This is the body of a 150 g combat robot; everything else mounts on it. One is needed a year. Datum: weapon axis at the deck's top face, x rearward, z up.

- Weapon motor, upright on the deck: can 20.4 mm across, 15.4 over its front and rear flats, 32 tall, its lower edge rounded to 0.8, which clears the folds; boss 6.15; M2 threads at (0, ±6). It needs walls in front and at both sides, with 0.7 mm of squeezed foam between.
- Two cross rails on the deck, 4.5 mm wide, at x = 43.3 and 71.1, with M2 screws at y = ±23.
- Battery tray screws, 2.2 mm, at (43.3, ±13.5) and (71.1, 0).
- Servo cases between the rails, reaching 3.1 mm below the datum, from y = ±16.3 outward; their ears start at ±32.2.
- A lock pin at (10.96, 10.96), tapered 1:50 and 3 mm thick at the deck's top face, where it sticks.
- Wheels: inner edges at y = ±39, from x = 34 back.
- Blows from other robots, indoors.

The body must take blows without shattering and weigh little, so I use 1.5 mm polycarbonate. A single piece justifies no mould: the blank is cut flat, the nose wall and two side webs are folded up hot at 1.5 mm inside radius, and all holes are drilled afterwards.

The webs run at 31 degrees. They start 10.9 mm from the weapon axis, which leaves the 0.7 mm for foam beside the can, and end 2.1 mm inside the wheels. They are 26.5 mm high at the motor and fall to 5 mm at the rear.

The servos hang lower than the deck, so it is notched between the rails to a spine 30.6 mm wide, 1 mm clear of each case. A 6.2 mm hole centres the motor by its boss. Six 5.5 mm holes in each web, countersunk outside, save about 0.65 g in all.

CAD program (FreeCAD, mm):

```python
"""Chassis.

The origin lies on the weapon axis at the deck's underside, 1.5 mm below the brief's datum.
WEAPON_X, RAIL_X, TAIL_X and the x of TRAY_LEGS are counted from the wheel axle.
"""

import FreeCAD as App
import Part
from FreeCAD import Vector
from math import cos, radians, sin, tan

WIDTH = 96  # over the wheel faces
WEAPON_X = -62.5  # weapon axis
WHEEL_WALL = 0.8
SERVO_L = 22.8
SERVO_AXIS = 6.1
SERVO_UP, SERVO_DOWN = 6.8, 15.9  # case above and below the ears' underside
SERVO_EAR_PITCH = 27.8
SERVO_COLLAR_H = 4
SERVO_BAY = SERVO_L + 0.5  # the standard window for this case, between the rails and in the chassis
SPLINE_H = 3
HORN_CAP = 1.2
SERVO_MID = SERVO_AXIS - SERVO_L / 2
SPLINE_TOP = SERVO_UP + SERVO_COLLAR_H + SPLINE_H
SERVO_Y = WIDTH / 2 - WHEEL_WALL - HORN_CAP - SPLINE_TOP  # underside of the ears
RAIL_W = SERVO_EAR_PITCH - SERVO_BAY
RAIL_SCREW_Y = 23
RAIL_X = SERVO_MID - SERVO_EAR_PITCH / 2, SERVO_MID + SERVO_EAR_PITCH / 2
MOTOR_D = 20.4
MOTOR_FLATS = 15.4
MOTOR_SCREW_Y = 6
SHEET_T, FOLD_R = 1.5, 1.5
TAPE_SQUEEZED = 0.7
NOSE_FACE = MOTOR_FLATS / 2 + TAPE_SQUEEZED  # from the weapon axis to the inside of the nose wall
NOSE_W, NOSE_FOLD_W, NOSE_H = 14, 12, 16
WEB_SPLAY = 31
WEB_FACE = MOTOR_D / 2 + TAPE_SQUEEZED  # from the weapon axis to the inside of a web
WEB_FRONT, WEB_FOLD_FRONT, WEB_KNEE, WEB_REAR = -3, -2, 10, 51  # along a web
WEB_H, WEB_REAR_H, SHOULDER_H = 26.5, 5, 4.5
WEB_HOLE_D, WEB_HOLE_SINK, WEB_HOLE_PITCH, WEB_HOLE_FIRST = 5.5, 7.5, 8.4, 4.5  # countersunk from outside
WEB_HOLE_ROWS = (8.6, 4), (17.4, 2)  # height, holes
BOSS_HOLE, M2_HOLE, CORNER_R = 6.2, 2.4, 1  # motor seat and screw holes
SPINE_W, TAIL_W, TAIL_X = 2 * (SERVO_Y - SERVO_DOWN - CORNER_R), 52, 12.5  # the plate runs on between the servos
LOCK_R = 15.5
LOCK_TURN = 45
LOCK_HOLE = 3
LOCK_AT = LOCK_R * cos(radians(LOCK_TURN)), LOCK_R * sin(radians(LOCK_TURN))
LEG_Y = 13.5
TRAY_LEGS = (RAIL_X[0], -LEG_Y), (RAIL_X[0], LEG_Y), (RAIL_X[1], 0)


def by_web(along, inward):
    """Plan position of a point given along the left web and inward, square to it, both counted from the weapon axis."""
    a = radians(WEB_SPLAY)
    return along * cos(a) + inward * sin(a), inward * cos(a) - along * sin(a)


def floor_corners():
    """The flat floor between the folds, from the nose round the left side."""
    fold = FOLD_R - WEB_FACE
    web_end = by_web(WEB_REAR, fold)
    front, rear = RAIL_X[0] + RAIL_W / 2 - WEAPON_X, RAIL_X[1] - RAIL_W / 2 - WEAPON_X
    side = SERVO_Y - 0.2
    return [(FOLD_R - NOSE_FACE, -NOSE_FOLD_W / 2), by_web(WEB_FOLD_FRONT, fold), web_end,
            (web_end[0] + (-side - web_end[1]) * tan(radians(WEB_SPLAY)), -side), (front, -side), (front, -SPINE_W / 2),
            (rear, -SPINE_W / 2), (rear, -TAIL_W / 2), (TAIL_X - WEAPON_X, -TAIL_W / 2)]


def floor_plate():
    left = floor_corners()
    points = [Vector(x, y, 0) for x, y in left + [(x, -y) for x, y in reversed(left)]]
    plate = Part.Face(Part.makePolygon(points + points[:1])).extrude(Vector(0, 0, SHEET_T))
    corners = [e for e in plate.Edges if e.BoundBox.XLength < 0.01 and e.BoundBox.YLength < 0.01
               and e.CenterOfMass.x > left[4][0] - 0.1]
    return plate.makeFillet(CORNER_R, corners)


def floor_holes():
    """(x, y, diameter): the motor's seat, the lock, and the screws of motor, rails and tray."""
    screws = [(WEAPON_X, s * MOTOR_SCREW_Y) for s in (1, -1)] + [(x, s * RAIL_SCREW_Y) for x in RAIL_X for s in (1, -1)] + list(TRAY_LEGS)
    return [(0, 0, BOSS_HOLE), (*LOCK_AT, LOCK_HOLE), *[(x - WEAPON_X, y, M2_HOLE) for x, y in screws]]


def web_holes():
    """The mouths of the holes on the outside of the left web, before it is splayed."""
    return [Vector(WEB_HOLE_FIRST + k * WEB_HOLE_PITCH, -WEB_FACE - SHEET_T, h)
            for h, count in WEB_HOLE_ROWS for k in range(count)]


def web_corners():
    """A side web above its fold: x along it, y the height from the plate's underside."""
    foot = SHEET_T + FOLD_R
    return [(WEB_FOLD_FRONT, foot), (WEB_REAR, foot), (WEB_REAR, WEB_REAR_H), (WEB_KNEE, WEB_H), (WEB_FRONT, WEB_H),
            (WEB_FRONT, SHOULDER_H)]


def nose_corners():
    foot = SHEET_T + FOLD_R
    half = [(NOSE_FOLD_W / 2, foot), (NOSE_W / 2, SHOULDER_H), (NOSE_W / 2, NOSE_H)]
    return half + [(-x, y) for x, y in reversed(half)]


def folded_wall(corners, face, start, end):
    """A wall along x with its fold, its inside at y = -face."""
    points = [Vector(x, -face, z) for x, z in corners]
    wall = Part.Face(Part.makePolygon(points + points[:1])).extrude(Vector(0, -SHEET_T, 0))
    # the corners above the shoulders are rounded
    upper = [e for e in wall.Edges if e.BoundBox.XLength < 0.01 and e.BoundBox.ZLength < 0.01
             and e.CenterOfMass.z > SHOULDER_H + 0.1]
    wall = wall.makeFillet(CORNER_R, upper)

    foot = SHEET_T + FOLD_R
    section = Part.Face(Part.makePolygon([
        Vector(start, -face - SHEET_T, foot), Vector(end, -face - SHEET_T, foot),
        Vector(end, -face, foot), Vector(start, -face, foot), Vector(start, -face - SHEET_T, foot)]))
    fold = section.revolve(Vector(0, FOLD_R - face, foot), Vector(1, 0, 0), 90)
    return wall.fuse(fold).removeSplitter()


floor = floor_plate()
web = folded_wall(web_corners(), WEB_FACE, WEB_FOLD_FRONT, WEB_REAR)
for mouth in web_holes():
    web = web.cut(Part.makeCylinder(WEB_HOLE_D / 2, SHEET_T, mouth, Vector(0, 1, 0)))
    # 90 degree countersink
    web = web.cut(Part.makeCone(WEB_HOLE_SINK / 2, WEB_HOLE_D / 2, (WEB_HOLE_SINK - WEB_HOLE_D) / 2, mouth, Vector(0, 1, 0)))
left_web = web.rotated(Vector(0, 0, 0), Vector(0, 0, 1), -WEB_SPLAY)
right_web = web.mirror(Vector(0, 0, 0), Vector(0, 1, 0)).rotated(Vector(0, 0, 0), Vector(0, 0, 1), WEB_SPLAY)
nose = folded_wall(nose_corners(), NOSE_FACE, -NOSE_FOLD_W / 2, NOSE_FOLD_W / 2)
nose = nose.rotated(Vector(0, 0, 0), Vector(0, 0, 1), -90)

chassis = floor.multiFuse([nose, left_web, right_web]).removeSplitter()
for x, y, d in floor_holes():
    chassis = chassis.cut(Part.makeCylinder(d / 2, SHEET_T, Vector(x, y, 0)))

result = chassis
Part.show(result)
```
